The mower feels obstacles with a bar across its nose that gives way by 20 mm. Design the bar. Positions: x from the centreline, forward from the deck's front face, heights above ground.

It is carried by a flat metal stem, 20 wide and 10 thick, whose top is at height 141. The stem ends in a crosspiece 82 wide, 58 to 72 forward, with M5 screws from below at x ±32, 65 forward.

Two rubber buffers, 20 across and with M6 studs, sit behind the bar at x ±165, 25 forward, height 130, turned 12° inward; they face the deck. A rubber link ties each end to the deck: its bead, 7.8 across and from height 132 to 158, stands at x ±182.6, 31 forward, and a 2 mm web leaves it toward the deck, turned 12.3° outward. It is pushed in from below.

The bar must meet obstacles over at least 360 mm. A wall pushes with 450 N, and people lift the nose by it with 120 N. Sun, frost, 2,000 a year.

A bar that is hit daily, also in frost, needs a tough plastic, so I mould it in PC-ABS. Sunlight makes the plain grade brittle, so it must be a UV-stabilised one, coloured dark grey throughout. It is a hollow section with 3 mm walls, open below, about 392 mm wide and 49 high, bowed forward so that a wall meets its middle first. Ribs across the hollow brace front and back walls.

The bar sits on top of the stem's crosspiece. Two bosses hold heat-set M5 inserts, and a rib through each reaches the front wall, so of 450 N on the bar's middle each screw takes at most 225 N. A notch in the back wall lets the stem in from below.

At each end a keyhole, also open below, grips the link's bead; its slot passes the web. Two bulges in the back wall give the buffers flat seats at their 12° angle. Their stud holes lie across the mould's pull, so they are drilled in a jig.

CAD program (build123d, mm):

```python
"""Bumper. Origin: on the ground under the rear axle; forward is -y, and the deck's front face lies at y = -541."""

import math
from build123d import *

CUT = Mode.SUBTRACT
SIDES = (1, -1)  # left, right


def tan(angle):
    return math.tan(math.radians(angle))


def polar(radius, angle):
    return radius * math.cos(math.radians(angle)), radius * math.sin(math.radians(angle))


def pairs(*spots):
    return [(s * x, y) for x, y in spots for s in SIDES]


def rect(width, length, radius=0, at=(0, 0)):
    return [(at[0] + a * width / 2, at[1] + b * length / 2, radius) for a, b in ((1, 1), (-1, 1), (-1, -1), (1, -1))]


def turned_by(corners, angle):
    return [(*polar(math.hypot(x, y), math.degrees(math.atan2(y, x)) + angle), *rest) for x, y, *rest in corners]


INSERT_HOLE, INSERT_BOSS = {4: 5.6, 5: 6.4}, {4: 11.2, 5: 12.8}  # for heat-set inserts M4 and M5, 6.3 and 7.1 over their knurls
STEM_Z = 136
BUMPER_HALF = [(188, -592.5, 12), (197, -563, 4.5)]
BUMPER_PLAN = [(0, -641, 600), *BUMPER_HALF, (0, -609, 570), *[(-x, y, r) for x, y, r in reversed(BUMPER_HALF)]]
BUMPER_Z, BUMPER_TOP, BUMPER_WALL, BUMPER_SCREWS = 119, 168, 3, pairs((32, -606))
LINK_AT = (195.3, -544.5)
LINK_SKEW = 12.3
LINK_Z = 132
LINK_TOP = 158
LINK_BEAD = (-6.5, 30)
SOCKET_BORE = 7
LINK_WEB = 2
STEM_W = 20
STEM_T = 10
BUFFER_AT = (165, -566)
BUFFER_Z = 130
BUFFER_SKEW = 12
BUFFER_D = 20


def outline(corners, inset=0.0, plane=Plane.XY):
    """A sketch through corners (x, y, radius), moved inward by inset."""
    points = [Vector(c[0], c[1]) for c in corners]
    hand = math.copysign(1, sum(a.cross(b).Z for a, b in zip(points, points[1:] + points[:1])))
    turns = []
    for k, point in enumerate(points):
        a, b = (point - points[k - 1]).normalized(), (points[(k + 1) % len(points)] - point).normalized()
        na, nb = (Vector(-v.Y, v.X) * hand for v in (a, b))
        point += (na + nb) * (inset / (1 + na.dot(nb)))
        radius = corners[k][2] if len(corners[k]) > 2 else 0
        if radius:
            radius, half = max(radius - math.copysign(1, a.cross(b).Z * hand) * inset, 0.3), math.acos(a.dot(b)) / 2
            reach = radius * math.tan(half)
            turns.append((point - a * reach, point + (b - a).normalized() * radius * (1 / math.cos(half) - 1), point + b * reach))
        else:
            turns.append((point,))
    edges = []
    for turn, following in zip(turns, turns[1:] + turns[:1]):
        if len(turn) == 3:
            edges.append(Edge.make_three_point_arc(*turn))
        if (following[0] - turn[-1]).length > 1e-6:
            edges.append(Edge.make_line(turn[-1], following[0]))
    return plane * Face(Wire(edges))


def walls(corners, z0, z1, draft, inset=0.0, at=None):
    """Two sketches of a drafted body, which narrows upward if draft is positive; inset holds at the height at."""
    return [outline(corners, inset + (z - (z0 if at is None else at)) * tan(draft), Plane.XY.offset(z)) for z in (z0, z1)]


def drafted(*sizes, **more):
    return Solid.make_loft([face.outer_wire() for face in walls(*sizes, **more)], ruled=True)


def peg(at, z0, z1, d0, d1=None):
    """An upright boss, pin or hole: d0 across at z0 and d1 at z1."""
    plane = Plane((at[0], at[1], z0), x_dir=(1, 0, 0), z_dir=(0, 0, z1 - z0))
    return Solid.make_cylinder(d0 / 2, abs(z1 - z0), plane) if d1 in (None, d0) else Solid.make_cone(d0 / 2, d1 / 2, abs(z1 - z0), plane)


def core(at, z0, z1, d, draft=0.7):
    """A drafted boss or cored hole, d across at its narrow end z0."""
    return peg(at, z0, z1, d, d + 2 * abs(z1 - z0) * tan(draft))


def pilot(at, mouth, end, d):
    """A cored hole, d across at its mouth, that narrows toward its end."""
    return peg(at, mouth, end, d, d - 2 * abs(end - mouth) * tan(0.55))


def insert_hole(at, mouth, end, thread):
    """The seat of a heat-set insert, 8 long, in a boss that is cored on upward to end."""
    return [peg(at, mouth - 1, mouth + 9, INSERT_HOLE[thread]), pilot(at, mouth + 9, end, thread + 0.8)]


def rib(a, b, z0, z1, tip=1.6):
    """A drafted rib from a to b, with its tip at z0 and its root at z1."""
    angle, length = math.degrees(math.atan2(b[1] - a[1], b[0] - a[0])), math.dist(a, b)
    corners = [(x + a[0], y + a[1]) for x, y, _ in turned_by(rect(length, tip, at=(length / 2, 0)), angle)]
    return drafted(corners, z0, z1, math.copysign(0.6, z0 - z1))


def facing(at, way, x_dir=None):
    return Plane(at, x_dir=x_dir, z_dir=way).location


def top_edges(part):
    return max((f for f in part.faces() if f.normal_at().Z > 0.6), key=lambda f: f.area).outer_wire().edges()


O = (0, 0)
LINKS = [Pos(s * LINK_AT[0], LINK_AT[1]) * Rot(0, 0, 90 - s * (90 + LINK_SKEW)) for s in SIDES]  # x points outward


def link_beads(end):
    """Where the side links' beads stand: end is 1 in the deck and -1 in the bumper."""
    return [link * Pos(LINK_BEAD[0], s * end * LINK_BEAD[1]) * Rot(0, 0, 90 + 90 * s * end) for link, s in zip(LINKS, SIDES)]


def link_sockets(end, reach, top):
    """Keyholes for the beads, open downward and toward the link."""
    return [place * cut for place in link_beads(end) for cut in (core(O, top, 112, SOCKET_BORE, 0.55), rib(O, (0, reach), LINK_TOP, 112, LINK_WEB + 0.4))]


def bumper_body(inset=0.0, z0=BUMPER_Z):
    with BuildPart() as body:
        loft(walls(BUMPER_PLAN, z0, BUMPER_TOP - inset, 1, inset, BUMPER_TOP), ruled=True)
        if inset < 2:
            fillet(top_edges(body), 4 - inset)
    return body.part


BUFFERS = [Pos(s * BUFFER_AT[0], BUFFER_AT[1], BUFFER_Z) * Rot(0, 0, s * BUFFER_SKEW) * facing((0, 0, 0), (0, 1, 0)) for s in SIDES]  # z points to the deck


def buffer_seats(inset=0.0, z0=BUMPER_Z):
    """Two bulges in the back wall."""
    seat = drafted(rect(BUFFER_D + 4, 16, 3.5, (0, -8)), z0, BUFFER_Z + BUFFER_D / 2 + 1 - inset, 0.55, inset, BUFFER_Z)
    return [Pos(s * BUFFER_AT[0], BUFFER_AT[1]) * Rot(0, 0, s * BUFFER_SKEW) * seat for s in SIDES]


def bumper_cuts():
    """A notch in the back wall lets the stem in, and two keyholes the side links."""
    top = STEM_Z + STEM_T / 2
    return [drafted(rect(STEM_W + 1, 12, at=(0, -592)), BUMPER_Z - 5, top, 3.5, at=top), *link_sockets(-1, 9, BUMPER_TOP - BUMPER_WALL)]


def bumper_moulding():
    seat = STEM_Z + STEM_T / 2
    with BuildPart() as room:
        add([bumper_body(BUMPER_WALL, BUMPER_Z - 2), *buffer_seats(BUMPER_WALL, BUMPER_Z - 2)])
        add([rib((x, -640), (x * 0.95, -560), BUMPER_Z + 12, BUMPER_TOP, 1.2) for x in (-150, -105, -58, 58, 105, 150)], mode=CUT)
        add([core(at, seat, BUMPER_TOP, INSERT_BOSS[5]) for at in BUMPER_SCREWS] + [rib((x, -625), (x, -590), seat + 1, BUMPER_TOP) for x, _ in BUMPER_SCREWS], mode=CUT)
        add([place * core(O, LINK_Z, BUMPER_TOP, SOCKET_BORE + 4.6, 0.55) for place in link_beads(-1)], mode=CUT)
    with BuildPart() as bumper:
        add([bumper_body(), *buffer_seats()])
        add(room.part, mode=CUT)
        add(bumper_cuts(), mode=CUT)
        add([hole for at in BUMPER_SCREWS for hole in insert_hole(at, seat, BUMPER_TOP - BUMPER_WALL, 5)], mode=CUT)
    return bumper.part


with BuildPart() as bumper:
    add(bumper_moulding())
    add([place * peg(O, -BUMPER_WALL - 1, 1, 6.5) for place in BUFFERS], mode=CUT)

result = bumper.part
```
